Ten hulls a year keep a 300 g amphibious robot's electronics dry in silty fresh water and take 5 N at each hinge. From the midpoint between the hinges (y aft, z up), 3 mm axles, 96.4 mm long and kept in at each end by an M2 cap screw with a sunk 3.8 mm head, lie at x ±26.5, z 0, through 12 mm knuckles at y 0 and 6 mm eyes at y ±26; a 39×97 mm lid centred at y 3.5 presses a gasket at z 5.3 with M3 screws at x ±14, y −40.5 and 47.5. A strapped 48×24×18 mm battery lies in the bow, boards stand on a 20 mm M2 square about y 25.5, and an M5 toggle sits in the stern; 8×4 mm plugs enter at x ±18, y 0 under 5.8×11.7×3 mm bungs, while a float carrier grips each side with two 1.8 mm grooves 3.8 mm apart and clicks along in 5 mm steps.

Ten a year rule out a mould, so the hull is printed in PLA, standing on its floor so that the hinge slots' faces come out upright. Prints leak through their pores; two coats of epoxy paint seal them.

The body is 44 × 100 mm with 1.4 mm walls. Ledges reach out to x ±30 round the axles, and their slots give knuckles and eyes 0.3 mm a side without cutting into the dry space. The outer lugs are drilled to 3.3 mm. A drill can't reach the inner ones, so they are printed at 3.5 mm.

A 2 mm deck stiffens the rim and carries the gasket in a 0.7 mm recess. Corner bosses hold the lid's inserts. Each bung sits in a closed 5.2 × 10.4 mm pocket that squeezes it, over a slot that passes the plug.

Twin 1.4 mm rails guide the float carrier. A keel inside keeps the floor 1.4 mm thick over the three click notches.

The model, in CadQuery:

```python
"""Tub."""

import math
import cadquery as cq

HINGE_X = 26.5
TUB_W, TUB_L, TUB_Y = 44, 100, 3.5
TUB_TOP, TUB_BOTTOM, TUB_WALL = 6, -24.5, 1.4
BOW, STERN, FLOOR = TUB_Y - TUB_L / 2, TUB_Y + TUB_L / 2, TUB_BOTTOM + TUB_WALL
HATCH_W, HATCH_L, DECK_T = 33, 92, 2
LEDGE_R, LEDGE_ABOVE, LEDGE_BELOW = 3.5, 25, 30
SLOT_PLAY = 0.3
RAIL_OUT, RAIL_T, RAIL_PITCH, RAIL_Y = 4, 1.4, 3.8, (-17, 49)
AXLE_BORE = 3.3
AXLE_CLEAR = 3.5
AXLE_SINK = 1.8
SWITCH_Z = -17
SWITCH_HOLE = 5.2
SWITCH_WALL = 2
SWITCH_BODY = (8.2, 5.2, 7.5)
LID_W = 39
LID_L = 97
LID_R = 2
GASKET_T = 2
GASKET_SEAT = TUB_TOP - 0.7
LID_SCREWS = [(x, TUB_Y + y) for x in (-14, 14) for y in (-44, 44)]
BOSS_R = 4.1
LID_INSERT_D, LID_INSERT_DEPTH, POST_INSERT_D, POST_INSERT_DEPTH = 4, 7, 3, 6.5
NOTCH_W = 11
NOTCH_X, NOTCH_WALL = 15.1, 2.3
GLAND_X, GLAND_W, GLAND_L, GLAND_R, GLAND_PASS, GLAND_FLOOR = 18, 5.2, 10.4, 1.5, (4.4, 8.6), 1.4
BUNG_T = 3
BUNG_Z = GASKET_SEAT - 0.3 - BUNG_T
KNUCKLE_W = 12
BRACE_Y = 26
EYE_W = 6
LEAD_IN = 0.3
SIZING = 0.06  # holes that fit are printed this much under their drill
HOLDER_Y = 6.5
FINGER_W = 9
DETENT_Y, DETENT_H, TRIM_STEP, TRIM_NOTCHES = 5.5, 0.7, 5, 3
BATTERY_W = 24
BATTERY_L = 48
BATTERY_Y, BATTERY_Z = BOW + TUB_WALL + 0.4 + BATTERY_L / 2, FLOOR + 1.4
STRAP_Y = -25
STRAP_W = 10
FENCE_T = 1.5
FENCE_H = 11.6
STOP_H = 1.5
FENCE_OUT = BATTERY_W / 2 + 0.2 + FENCE_T
STACK_Y, STACK_PITCH, POST_D, POST_TOP = 25.5, 20, 6, -15.5
STACK_HOLES = [(x * STACK_PITCH / 2, y * STACK_PITCH / 2) for x in (-1, 1) for y in (-1, 1)]
HINGES = [(-HINGE_X, 0), (HINGE_X, 0)]


def level(z):
    return cq.Workplane("XY", origin=(0, 0, z))


def station(y):
    """The cross-section at y, drawn in x and z."""
    return cq.Workplane("XZ", origin=(0, y, 0))


def polar(r, degrees):
    return r * math.cos(math.radians(degrees)), r * math.sin(math.radians(degrees))


def rounded(width, length, radius, *centres):
    """A rounded rectangle at each of the centres."""
    return cq.Sketch().push(list(centres)).rect(width, length).reset().vertices().fillet(radius)


def lead_in(bore, x, y, end, size=LEAD_IN):
    """The cone that chamfers the mouth of a bore along y; the bore runs from the mouth towards end."""
    return cq.Solid.makeCone(bore / 2 + size, bore / 2 - size, 2 * size, pnt=(x, y, 0), dir=(0, end, 0))


def notch_walls():
    """The plan of the walls round the lid's two cable notches, and of the deck under them."""
    x = NOTCH_X - NOTCH_WALL + LID_W / 4
    return rounded(LID_W / 2, NOTCH_W + 2 * NOTCH_WALL, NOTCH_WALL, (-x, 0), (x, 0))


def screw_pads():
    """The plan of the pads at the lid screws."""
    centres = [(x + math.copysign(BOSS_R, x), y + math.copysign(BOSS_R, y)) for x, y in LID_SCREWS]
    return rounded(4 * BOSS_R, 4 * BOSS_R, BOSS_R, *centres)


def hatch():
    """The tub's opening, which leaves a pad at each lid screw and at each cable gland."""
    opening = level(TUB_TOP).center(0, TUB_Y).rect(HATCH_W, HATCH_L).extrude(-DECK_T)
    opening = opening.cut(level(TUB_TOP).placeSketch(screw_pads()).extrude(-DECK_T))
    return opening.cut(level(TUB_TOP).placeSketch(notch_walls()).extrude(-DECK_T))


side = TUB_W / 2
upper, lower = polar(LEDGE_R, 90 - LEDGE_ABOVE), polar(LEDGE_R, LEDGE_BELOW - 90)
shoulder = [(HINGE_X + x, z) for x, z in (upper, (LEDGE_R, 0), lower)]
rim = shoulder[0][0] - (TUB_TOP - upper[1]) / math.tan(math.radians(LEDGE_ABOVE))
foot = lower[1] - (shoulder[2][0] - side) * math.tan(math.radians(LEDGE_BELOW))
half = (
    station(BOW)
    .moveTo(*shoulder[0])
    .lineTo(rim, TUB_TOP)
    .lineTo(0, TUB_TOP)
    .lineTo(0, TUB_BOTTOM)
    .lineTo(side - 1, TUB_BOTTOM)
    .radiusArc((side, TUB_BOTTOM + 1), -1)
    .lineTo(side, foot)
    .lineTo(*shoulder[2])
    .threePointArc(shoulder[1], shoulder[0])
    .close()
    .extrude(-TUB_L)
)
tub = half.union(half.mirror("YZ")).faces("<Y or >Y").edges().chamfer(0.4)
tub = tub.cut(
    level(FLOOR)
    .placeSketch(rounded(TUB_W - 2 * TUB_WALL, TUB_L - 2 * TUB_WALL, 1.5, (0, TUB_Y)))
    .extrude(TUB_TOP - DECK_T - FLOOR)
)
tub = tub.cut(hatch())
tub = tub.cut(
    level(GASKET_SEAT).placeSketch(rounded(LID_W + 0.4, LID_L + 0.4, LID_R, (0, TUB_Y))).extrude(GASKET_T)
)

# Corner bosses for the lid's inserts
bosses = level(TUB_TOP - DECK_T).placeSketch(screw_pads()).extrude(-7)
tub = tub.union(
    bosses.intersect(
        level(TUB_TOP - DECK_T).center(0, TUB_Y).rect(TUB_W - TUB_WALL, TUB_L - TUB_WALL).extrude(-7)
    )
)
tub = tub.cut(
    level(GASKET_SEAT).pushPoints(LID_SCREWS).circle((LID_INSERT_D - SIZING) / 2).extrude(-LID_INSERT_DEPTH)
)

# A gland for each motor's leads, outside the gasket: a closed pocket for the bung, over a slot that passes the plug
gland_depth = TUB_TOP - DECK_T - BUNG_Z + GLAND_FLOOR
walls = level(TUB_TOP - DECK_T).placeSketch(notch_walls()).extrude(-gland_depth)
tub = tub.union(
    walls.intersect(level(TUB_TOP - DECK_T).rect(TUB_W - TUB_WALL, TUB_L).extrude(-gland_depth))
)
for x in (-GLAND_X, GLAND_X):
    sections = [
        rounded(GLAND_W + 2 * flare, GLAND_L + 2 * flare, GLAND_R + flare, (x, 0)).moved(cq.Location((0, 0, z)))
        for z, flare in ((BUNG_Z, 0), (BUNG_Z + BUNG_T, 0), (GASKET_SEAT, LEAD_IN), (TUB_TOP, LEAD_IN))
    ]
    tub = tub.cut(cq.Workplane().placeSketch(*sections).loft(ruled=True))
    tub = tub.cut(level(BUNG_Z).placeSketch(rounded(*GLAND_PASS, 0.5, (x, 0))).extrude(-GLAND_FLOOR))

# Seat of the power switch in the stern, with two cheeks that keep it from turning
wide, high, _ = SWITCH_BODY
tub = tub.union(
    station(STERN - TUB_WALL)
    .center(0, (SWITCH_Z + high + FLOOR) / 2)
    .rect(wide + 0.4 + 2 * FENCE_T, SWITCH_Z - FLOOR + high)
    .extrude(SWITCH_WALL)
)
seat = station(STERN - SWITCH_WALL).center(0, SWITCH_Z)
tub = tub.cut(seat.rect(wide + 0.4, 2 * (SWITCH_Z - FLOOR)).extrude(SWITCH_WALL))
tub = tub.cut(
    station(STERN - SWITCH_WALL).center(0, SWITCH_Z).circle((SWITCH_HOLE - SIZING) / 2).extrude(-SWITCH_WALL)
)

# Hinge bores, and the slots for each arm's link and two brace eyes
tub = tub.cut(station(BOW).pushPoints(HINGES).circle((AXLE_BORE - SIZING) / 2).extrude(-TUB_L))
# the inner lugs lie beyond a drill's reach, and are printed wider
tub = tub.cut(station(-BRACE_Y).pushPoints(HINGES).circle(AXLE_CLEAR / 2).extrude(-2 * BRACE_Y))
for y in (BOW, STERN - AXLE_SINK):
    tub = tub.cut(station(y).pushPoints(HINGES).circle(2.1).extrude(-AXLE_SINK))
for y, width in ((-BRACE_Y, EYE_W), (0, KNUCKLE_W), (BRACE_Y, EYE_W)):
    slot = width + 2 * SLOT_PLAY
    tub = tub.cut(level(-8).pushPoints([(-side - 5, y), (side + 5, y)]).rect(10, slot).extrude(16))
    for x in (-HINGE_X, HINGE_X):
        for end in (-1, 1):
            tub = tub.cut(cq.Workplane(obj=lead_in(AXLE_BORE, x, y + end * slot / 2, end)))

# Twin rails for the float holder
for z in (TUB_BOTTOM, TUB_BOTTOM + RAIL_PITCH):
    rail = level(z).placeSketch(
        rounded(TUB_W + 2 * RAIL_OUT, RAIL_Y[1] - RAIL_Y[0], RAIL_OUT + 1, (0, sum(RAIL_Y) / 2))
    ).extrude(RAIL_T)
    tub = tub.union(rail.cut(level(z).rect(TUB_W - 2 * TUB_WALL, 2 * TUB_L).extrude(RAIL_T)))

# Notches for the holder's bead, under a keel. For swimming it is set in the last one, which brings the buoyancy under the centre of mass
tub = tub.union(
    level(FLOOR)
    .center(0, HOLDER_Y + DETENT_Y + TRIM_STEP * (TRIM_NOTCHES - 1) / 2)
    .rect(FINGER_W + 3, TRIM_STEP * TRIM_NOTCHES)
    .extrude(DETENT_H + 0.1)
)
tub = tub.cut(
    cq.Workplane("YZ")
    .pushPoints([(HOLDER_Y + DETENT_Y + k * TRIM_STEP, TUB_BOTTOM) for k in range(TRIM_NOTCHES)])
    .polygon(4, 2 * (DETENT_H + 0.1))
    .extrude(FINGER_W / 2 + 0.5, both=True)
)

# Battery bed against the bow, a low stop behind it, and fences with a tunnel for the strap
fence_x = FENCE_OUT - FENCE_T / 2
bed_x = (BATTERY_W - 10) / 2
tub = tub.union(
    level(FLOOR)
    .pushPoints([(-bed_x, BATTERY_Y), (bed_x, BATTERY_Y)])
    .rect(FENCE_T, BATTERY_L - 4)
    .extrude(BATTERY_Z - FLOOR)
)
tub = tub.union(
    level(FLOOR)
    .center(0, BATTERY_Y + (BATTERY_L + FENCE_T) / 2 + 0.4)
    .rect(BATTERY_W - 6, FENCE_T)
    .extrude(BATTERY_Z - FLOOR + STOP_H)
)
tub = tub.union(
    level(FLOOR)
    .pushPoints([(-fence_x, STRAP_Y), (fence_x, STRAP_Y)])
    .rect(FENCE_T, STRAP_W + 8)
    .extrude(FENCE_H)
)
tub = tub.cut(
    level(FLOOR).center(0, STRAP_Y).rect(2 * fence_x + 3, STRAP_W + 1).extrude(BATTERY_Z - FLOOR)
)

# Posts on the 20 x 20 flight controller pattern
posts = [(x, STACK_Y + y) for x, y in STACK_HOLES]
tub = tub.union(level(FLOOR).pushPoints(posts).circle(POST_D / 2).extrude(POST_TOP - FLOOR))
tub = tub.cut(
    level(POST_TOP).pushPoints(posts).circle((POST_INSERT_D - SIZING) / 2).extrude(-POST_INSERT_DEPTH)
)

result = tub
```
